This body of a magnetic bead rack holds twelve upright 1.5 ml tubes in one row at 21 mm pitch, their tips 5.2 mm above the bench and their lower parts visible from the front. Each tube is 10.8 mm in diameter and 39 to 40.6 mm long, with a 13 x 1.2 mm rim and an 18 mm taper to a 4 mm tip; its 4 to 6 mm hinge strap must stay at the back. Behind each tube sits a 10 x 10 x 6 mm magnet, the middle of its face 13.7 mm above the bench and 4.1 mm behind the tube's axis, leaning back 10°, and held against an 85 N pull. A thumb presses 50 N on a cap or slips onto the body, which is wiped with bleach or ethanol at 4 to 40 °C; 200 are needed yearly, within 300 x 60 x 60 mm, without costly tooling.

Two hundred a year won't repay a mould with side cores, so the body is one piece of sintered PA12, with reamed tube holes and a sealing coat of white polyurethane.

A 7.5 mm base carries the tips in cups with round floors, so a push on a cap goes straight to the bench. The cups' flanks stand 35° from upright, too open to wedge a tip at a friction of 0.5. A 6.5 mm shelf steadies the tubes in 11.1 mm holes, close enough that a leaning tip still lands in its cup. Below it the front is open.

The wall's front leans 10° at the foot, so the magnet pockets are cut square to it. They are 10.5 mm wide, for 0.25 mm of epoxy a side, and 4.5 mm deep, which leaves the magnets 1.5 mm proud.

Above the shelf, 10 mm notches take the hinge straps. Their floors lie at 42.5 mm, 0.5 mm below the shortest tube's rim, so no tube hangs on its hinge.

The model, in CadQuery:

```python
"""Frame."""

from math import cos, radians, sin, tan
import cadquery as cq

LENGTH = 260
PLACES, PITCH = 12, 21
BASE_FRONT, BASE_BACK, BASE_T = -18, 28, 7.5
SHELF_FRONT, SHELF_TOP, SHELF_T = -10, 41, 6.5
CORNER_R, RIM_R, BLEND_R, TOP_BLEND_R = 7, 3, 0.8, 0.4
WALL_FOOT, WALL_FRONT, WALL_BACK, HEIGHT = 4.5, 8.5, 14, 50
LEAN = 10
WALL_END_R, WALL_TOP_R = 2.5, 2
NOTCH_W, COMB_R = 10, 1
NOTCH_FLOOR = 42.5
TUBE_L, TUBE_RIM_T = 39, 1.2  # the shortest tube; its hinge leaves the rim
TUBE_HOLE, TUBE_MOUTH_R = 11.1, 1  # reamed so close that a leaning tube's tip still lands in its cup
HINGE_GAP = 0.5  # between that hinge and the notch's floor while the tip is seated
RELIEF_W, RELIEF_ROOF = 8, 2.5
RELIEF_R = 0.6  # it runs back as far as the wall, with round corners
RIBS, RIB_PITCH, RIB_R, RIB_H = 2, 1.3, 0.8, 0.2
CUP_D, CUP_MOUTH_R = 6, 0.5
CUP_ANGLE = 35  # of its flank from upright
MAGNET_W = 10
MAGNET_UP, MAGNET_PROUD = 6, 1.5  # the middle of the face: up the slope, and out of it
MAGNET_T = 6  # magnetised through this thickness, all with the same pole outward
GLUE_GAP = 0.25  # epoxy round the magnet in its pocket
WELL_W, WELL_DEPTH = 7, 0.2  # a bed of epoxy behind it, inside the ledge that it stands on
KNEE = BASE_T + (WALL_FRONT - WALL_FOOT) / tan(radians(LEAN))
SHELF_UNDER = SHELF_TOP - SHELF_T
CUP_FLOOR = NOTCH_FLOOR + HINGE_GAP + TUBE_RIM_T - TUBE_L
PLACE_X = [(i - (PLACES - 1) / 2) * PITCH for i in range(PLACES)]
SLOPE = cq.Plane(
    origin=(0, WALL_FOOT, BASE_T),
    xDir=(1, 0, 0),
    normal=(0, -cos(radians(LEAN)), sin(radians(LEAN))),
)  # y runs up the wall's foot, z out of it
SEATS = [(x, MAGNET_UP) for x in PLACE_X]


def wall():
    """The wall with its comb, from the middle of the base upward."""
    root = BASE_T / 2
    toe = WALL_FOOT - root * tan(radians(LEAN))
    notches = (
        cq.Workplane("XZ")
        .pushPoints([(x, NOTCH_FLOOR + HEIGHT / 2) for x in PLACE_X])
        .rect(NOTCH_W, HEIGHT)
        .extrude(-WALL_BACK)
        .edges("|Y")
        .fillet(COMB_R)
    )
    part = (
        cq.Workplane("YZ")
        .polyline([(toe, root), (WALL_BACK, root), (WALL_BACK, HEIGHT), (WALL_FRONT, HEIGHT), (WALL_FRONT, KNEE)])
        .close()
        .extrude(LENGTH / 2, both=True)
        .edges("#X")
        .filter(lambda e: e.BoundingBox().zlen > 1)
        .fillet(WALL_END_R)
        .cut(notches)
    )

    # The two end teeth are rounder on top than the wide ones
    part = part.edges("%CIRCLE").filter(lambda e: e.Center().z > HEIGHT - 0.01).fillet(WALL_TOP_R)
    cheeks = part.faces("|X").filter(lambda f: f.Center().z > NOTCH_FLOOR)
    tops = part.faces(">Z").sort(lambda f: f.Center().x)[1:-1]
    sharp = cheeks.edges().filter(lambda e: e.Center().z > NOTCH_FLOOR + 2 * COMB_R).vals() + tops.edges("|X").vals()
    return part.newObject(sharp).fillet(COMB_R)


def shelf():
    """The shelf, from its front edge into the wall."""
    depth = WALL_BACK - WALL_END_R - SHELF_FRONT
    return (
        cq.Workplane("XY", origin=(0, SHELF_FRONT + depth / 2, SHELF_UNDER))
        .rect(LENGTH, depth)
        .extrude(SHELF_T)
        .edges("|Z and <Y")
        .fillet(CORNER_R)
        .faces("|Z")
        .edges("not >Y")
        .fillet(RIM_R)
    )


def relief():
    """The room that is cut from the shelf's underside, from a tube's axis back to the wall."""
    roof = SHELF_TOP - RELIEF_ROOF
    ribs = (
        cq.Workplane("XZ", origin=(0, 0, roof - RIB_PITCH * (RIBS + 1) / 2))
        .rarray(RELIEF_W + 2 * (RIB_R - RIB_H), RIB_PITCH, 2, RIBS)
        .circle(RIB_R)
        .extrude(-WALL_FRONT)
    )
    return (
        cq.Workplane("XY", origin=(0, WALL_FRONT / 2, roof - SHELF_T / 2))
        .box(RELIEF_W, WALL_FRONT, SHELF_T)
        .edges()
        .fillet(RELIEF_R)
        .cut(ribs)
    )


def cup():
    """The room for a tube's tip, from the base's top down to the cup's floor."""
    flank = radians(CUP_ANGLE)
    point = BASE_T - CUP_D / 2 / tan(flank)
    floor_r = (CUP_FLOOR - point) / (1 / sin(flank) - 1)
    return (
        cq.Workplane("XZ")
        .moveTo(0, BASE_T)
        .lineTo(CUP_D / 2, BASE_T)
        .lineTo(floor_r * cos(flank), CUP_FLOOR + floor_r * (1 - sin(flank)))
        .tangentArcPoint((0, CUP_FLOOR), relative=False)
        .close()
        .revolve(360, (0, 0, 0), (0, 1, 0))
    )


def at_places(tool):
    """A copy of the tool at each tube's place."""
    shape = tool.val()
    return cq.Workplane("XY").pushPoints([(x, 0) for x in PLACE_X]).eachpoint(lambda loc: shape.moved(loc))


def mouths(z):
    """Selects what is centred on the tubes' axes at this height."""
    return cq.selectors.BoxSelector((-LENGTH / 2, -1, z - 1), (LENGTH / 2, 1, z + 1))


frame = (
    cq.Workplane("XY", origin=(0, (BASE_FRONT + BASE_BACK) / 2, 0))
    .rect(LENGTH, BASE_BACK - BASE_FRONT)
    .extrude(BASE_T)
    .edges("|Z")
    .fillet(CORNER_R)
    .faces("|Z")
    .edges()
    .fillet(RIM_R)
    .union(wall().add(shelf()))
)
creases = [(WALL_FOOT, BASE_T), (WALL_BACK, BASE_T), (WALL_FRONT, SHELF_UNDER)]
frame = frame.newObject(
    [frame.edges(cq.selectors.NearestToPointSelector((0, y, z))).val() for y, z in creases]
).fillet(BLEND_R)
frame = frame.edges(cq.selectors.NearestToPointSelector((0, WALL_FRONT, SHELF_TOP))).fillet(TOP_BLEND_R)

# Tube holes, each relieved toward the wall from below
holes = (
    cq.Workplane("XY", origin=(0, 0, SHELF_TOP))
    .pushPoints([(x, 0) for x in PLACE_X])
    .circle(TUBE_HOLE / 2)
    .extrude(-SHELF_T)
)
frame = frame.cut(holes).edges("%CIRCLE").edges(mouths(SHELF_TOP)).fillet(TUBE_MOUTH_R)
frame = frame.cut(at_places(relief()))

# Cups: a tube stands on its tip, which takes the push that closes the cap; rim and hinge stay free
frame = frame.cut(at_places(cup())).edges("%CIRCLE").edges(mouths(BASE_T)).fillet(CUP_MOUTH_R)

# Pockets, whose floors set how far the magnets stand out; air and spare epoxy leave by the corners
seats = cq.Workplane(SLOPE).workplane(offset=MAGNET_PROUD - MAGNET_T).pushPoints(SEATS)
pockets = seats.rect(MAGNET_W + 2 * GLUE_GAP, MAGNET_W + 2 * GLUE_GAP).extrude(MAGNET_T)
wells = seats.rect(WELL_W, WELL_W).extrude(-WELL_DEPTH)
frame = frame.cut(pockets).cut(wells)

result = frame
```
